Each of the two fingers of a robot's gripper needs a soft, grippy face, glued to the outer 69 mm of a flat plastic plate 77 mm long and 34.4 mm wide, whose two corners at the fingertip are cut off by about 4 mm. The fingers stay parallel and press with about 19 N, on hard, wet or dusty objects of up to 0.5 kg and any shape. The pads may be up to 12 mm thick. With 25 robots a year, that makes 50.

Friction and give are what count here, so the pad is natural rubber, 10 mm thick. Thirteen cross ribs at 5 mm pitch and 4 mm high bend round uneven objects, and the grooves between them take up water and dust.

The ribs run on down both sides of a solid core, 2.5 mm deep, so that the pad also grips at its edges. Behind them a closed back gives the glue a full surface. The pad is 36 mm wide and covers the plate's edges; its tip corners are cut like the plate's.

It is pressed in a mould that parts at the back. The grooves taper from 2.6 mm at the face, and all of them open toward the face, so the pad pulls straight out without slides. The mould is small enough to be worth making for 50 pads a year.

CAD program (CadQuery, mm):

```python
"""Finger pad, drawn in its place on the gripper, whose middle is x = 0: the ribbed face at x = 35, the glued back at x = 45, the fingertip toward -y."""

import cadquery as cq

PAD_X, PAD_Y, PAD_Z, PAD_RIBS, RIB_PITCH, RIB_H = (35, 45), (-42, -111), 18, 13, 5, 4


def pad_plan(half):
    """The pad's outline seen from between the fingers, with the tip's corners cut."""
    top, tip = PAD_Y
    return [(top, half), (tip + 4, half), (tip, half - 4), (tip, 4 - half), (tip + 4, -half), (top, -half)]


(face, back), (top, tip) = PAD_X, PAD_Y

profile = [(back, top), (face + 2, top), (face, top - 2)]
for k in range(1, PAD_RIBS):
    y = top - k * RIB_PITCH
    profile += [(face, y + 1.3), (back - 2.5, y + 0.7), (back - 2.5, y - 0.7), (face, y - 1.3)]
profile += [(face, tip + 2), (face + 2, tip), (back, tip)]

pad = cq.Workplane("XY").polyline(profile).close().extrude(PAD_Z, both=True)

# the ribs run on round both sides of this core
core = (
    cq.Workplane("XY")
    .box(back - face - RIB_H, (top - 1) - (tip + 3), 2 * (PAD_Z - 2.5), centered=(False, False, True))
    .translate((face + RIB_H, tip + 3, 0))
)

plan = cq.Workplane("YZ").workplane(offset=face).polyline(pad_plan(PAD_Z)).close().extrude(back - face)

result = pad.union(core).intersect(plan)
```
